- Last gear of a small robot's wheel drive; it turns the wheel's axle.
- Datum: the axle's axis, with z = 0 at the inboard face of the teeth, z outboard.
- Driving pinion: 12 teeth, module 0.6, 20 degrees, profile shift +0.3, axis 19.2 mm away, teeth from z −0.4 to 3.1. The ratio is 52:12.
- On the pinion's shaft, a larger gear of 13.0 mm tip radius fills z −3.4 to −0.4.
- Axle: steel, 5.96 mm, knurled from z −3.3 to 1.2.
- Case: a bearing boss of 12.4 mm diameter comes in from outboard as far as z 2.0; another boss ends at z −3.55. The wall is at z 4.0, and at 16.8 mm radius.
- Torque 0.11 N m, peak 0.33, at about 88 rpm. Greased.
- 100,000 a year.

The ratio fixes 52 teeth. The centre distance is the standard one, so the pinion's +0.3 shift needs −0.3 here. At the peak the teeth carry 0.33 / 0.0156 = 21 N over 3.1 mm of contact, about 28 MPa with a form factor of 0.4. Acetal takes that, runs quietly in grease and moulds to size.

The teeth are 3.5 mm wide. The bearing boss comes in to z 2.0, so I hollow the outboard side to a radius of 12.6 mm and leave a web of 1.8 mm, 0.2 mm clear of it. The hollow also keeps the rim near 2 mm thick, which limits shrinkage, and the gate sits in it.

A web alone grips the axle too little. A hub runs inboard to z −3.3, making the bore 5.1 mm long over the whole knurl. Its radius is 5.2 mm, because the neighbouring gear passes 6.2 mm from the axis. The bore is 5.9 mm, a press fit into which the knurl bites.

The model, in FreeCAD:

```python
"""Wheel gear."""

import math
import FreeCAD as App
import Part
from FreeCAD import Vector

DRAFT = 1.0
PRESS = 0.03
MODULE, SHIFT, BACKLASH = 0.6, 0.3, 0.12
PINION_Z = 12
WHEEL_GEAR_Z = 52
ROLLER_GEAR_Z = 27
PINION_FACE = 3.5
WHEEL_WEB, WHEEL_WEB_R = 1.8, 12.6
PLANE_C = 8.8
AXLE_D = 6
KNURL = (5.5, 10)
AXLE_PLAY = 0.04


def polar(r, angle):
    return Vector(r * math.cos(math.radians(angle)), r * math.sin(math.radians(angle)), 0)


def tip_r(teeth):
    return MODULE * (teeth / 2 + 1 + shift_of(teeth))


def shift_of(teeth):
    return SHIFT if teeth in (PINION_Z, ROLLER_GEAR_Z) else -SHIFT


def gear(teeth):
    """20 degree involute teeth, the first on +x."""
    angle, pitch_r = math.radians(20), MODULE * teeth / 2
    base_r, root_r = pitch_r * math.cos(angle), tip_r(teeth) - 2.25 * MODULE
    thick = MODULE * (math.pi / 2 + 2 * shift_of(teeth) * math.tan(angle)) - BACKLASH / 2
    involute = lambda a: math.tan(a) - a
    half = lambda r: math.degrees(thick / (2 * pitch_r) + involute(angle) - involute(math.acos(min(base_r / r, 1))))
    radii = (root_r, pitch_r + MODULE * shift_of(teeth), tip_r(teeth))
    edges = []
    for at in (360 * k / teeth for k in range(teeth)):
        rise, fall = ([polar(r, at + way * half(r)) for r in radii] for way in (-1, 1))
        edges += [
            Part.Arc(*rise).toShape(),
            Part.LineSegment(rise[2], fall[2]).toShape(),
            Part.Arc(*fall[::-1]).toShape(),
            Part.LineSegment(fall[0], polar(root_r, at + 360 / teeth - half(root_r))).toShape(),
        ]
    return Part.Face(Part.Wire(edges))


hub = KNURL[0] - PLANE_C
wheel = gear(WHEEL_GEAR_Z).extrude(Vector(0, 0, PINION_FACE))
hub_end_r = 5.2 + hub * math.tan(math.radians(DRAFT))
wheel = wheel.fuse(Part.makeCone(5.2, hub_end_r, -hub, Vector(0, 0, 0), Vector(0, 0, -1))).removeSplitter()
wheel = wheel.cut(Part.makeCylinder(WHEEL_WEB_R, PINION_FACE - WHEEL_WEB, Vector(0, 0, WHEEL_WEB)))
wheel = wheel.cut(Part.makeCylinder((AXLE_D - AXLE_PLAY) / 2 - PRESS, PINION_FACE - hub, Vector(0, 0, hub)))

result = wheel
Part.show(result)
```
